At the rear end of a router spindle's shaft, an inductive speed sensor, M5 x 0.5 and 15 mm long, has to be held 0.5 mm from a 36 mm target that turns at up to 25,000 rpm, and the same piece must keep loose 400 V leads off the shaft. It stands on a deck in a round room of 80 mm diameter; measured up from that deck, the target's middle is at 9.5 mm, the shaft ends at 20.5 mm, the ceiling is at 22 mm, and a 62 mm sleeve flange lies from 1 to 4 mm and floats 1 mm either way. At 35.5 mm radius the deck has two M3 threads, 90° to either side of the sensor, an earth screw 10° from the sensor's direction and a lead grommet 20° from it on the other side; the yearly need is 300.

The sleeve's flange fills the middle of the deck, so the holder stands on two feet outside it and bridges it 5 mm up, which leaves the flange its full 1 mm of float. The feet are turned to 79.9 mm and centre themselves in the 80 mm room, so the tube sits true round the target.

That tube is the guard. Its 38 mm bore clears the target by 1 mm, and it ends 21.5 mm up, 1 mm past the shaft and 0.5 mm under the ceiling, too little for a lead to slip over.

Two flats, 44 mm apart and 15 mm high, give the sensor's locknut a flat seat and leave the deck free for the grommet and earth screw. The wall there is 3 mm, six turns of the 0.5 mm thread, and turning the sensor sets its gap.

Nothing loads the part but the sensor and leads, so it is 6061-T6: turned, with the flats milled and the sensor's hole tapped in a jig.

The part in CadQuery (millimetres):

```python
"""Sensor holder. Bridges the sleeve on two feet; its tube keeps the leads off the end of the shaft"""

from math import cos, radians, sin
import cadquery as cq

WIDTH = 114
NOSE_L = 19.5
COVER_T = 5.5
FLANGE_T = 7
MAIN_L = 198
REAR_W = 12
SPIGOT_T = 4
SLEEVE_FLANGE_D = 62
SLEEVE_FLANGE_T = 3
FLOAT = 1
CHAMBER_D = 80
CEILING = 18
TARGET_D = 36
TARGET_L = 18
TARGET_T = 5
SENSOR_D = 5
GUARD_BORE, GUARD_D, HOLDER_T, HOLDER_W, HOLDER_FLATS_H = TARGET_D + 2, 46, 2, 44, 15
SCREWS = {2.5: (2.05, 2.9, 4.5, 2), 3: (2.5, 3.4, 5.5, 2.5), 4: (3.3, 4.5, 7, 3), 5: (4.2, 5.5, 8.5, 4), 6: (5, 6.6, 10, 5), 8: (6.8, 9, 13, 6)}
FLANGE_Z = NOSE_L + COVER_T
MAIN_Z = FLANGE_Z + FLANGE_T
SEAM_Z = MAIN_Z + MAIN_L
REAR_BEARING_Z = 208
DECK_Z = SEAM_Z - SPIGOT_T
TARGET_Z = REAR_BEARING_Z + REAR_W
REAR_NUT_Z = TARGET_Z + TARGET_L
SENSOR_Z = REAR_NUT_Z - TARGET_T / 2


def polar(radius, *angles):
    return [(radius * cos(radians(a)), radius * sin(radians(a))) for a in angles]


DECK_R = (SLEEVE_FLANGE_D + CHAMBER_D) / 4
HOLDER_SCREWS = polar(DECK_R, 90, 270)


def section(*points):
    """Half section of a round piece through (diameter, height) points."""
    return cq.Workplane("XZ").polyline([(d / 2, z) for d, z in points]).close()


FOOT_D, FOOT_H, GUARD_H = CHAMBER_D - 0.1, SLEEVE_FLANGE_T + 2 * FLOAT, SPIGOT_T + CEILING - 0.5
HOLDER_H = FOOT_H + HOLDER_T
HOLDER_OUTSIDE = [(FOOT_D - 1, 0), (FOOT_D, 0.5), (FOOT_D, HOLDER_H), (GUARD_D, HOLDER_H), (GUARD_D, GUARD_H)]
HOLDER_INSIDE = [(GUARD_BORE, GUARD_H), (GUARD_BORE, FOOT_H), (SLEEVE_FLANGE_D + 1, FOOT_H), (SLEEVE_FLANGE_D + 1, 0)]

holder = section(*HOLDER_OUTSIDE, *HOLDER_INSIDE).revolve(360, (0, 0, 0), (0, 1, 0))

flats = cq.Workplane("XY").rarray(HOLDER_W + WIDTH, 1, 2, 1).rect(WIDTH, WIDTH).extrude(HOLDER_FLATS_H)
screw_holes = cq.Workplane("XY").pushPoints(HOLDER_SCREWS).circle(SCREWS[3][1] / 2).extrude(GUARD_H)
sensor_hole = (
    cq.Workplane("YZ", origin=(-GUARD_D / 2, 0, SENSOR_Z - DECK_Z))
    .circle(SENSOR_D / 2)
    .extrude(GUARD_D / 2)
)

result = holder.cut(flats).cut(screw_holes).cut(sensor_hole)
```
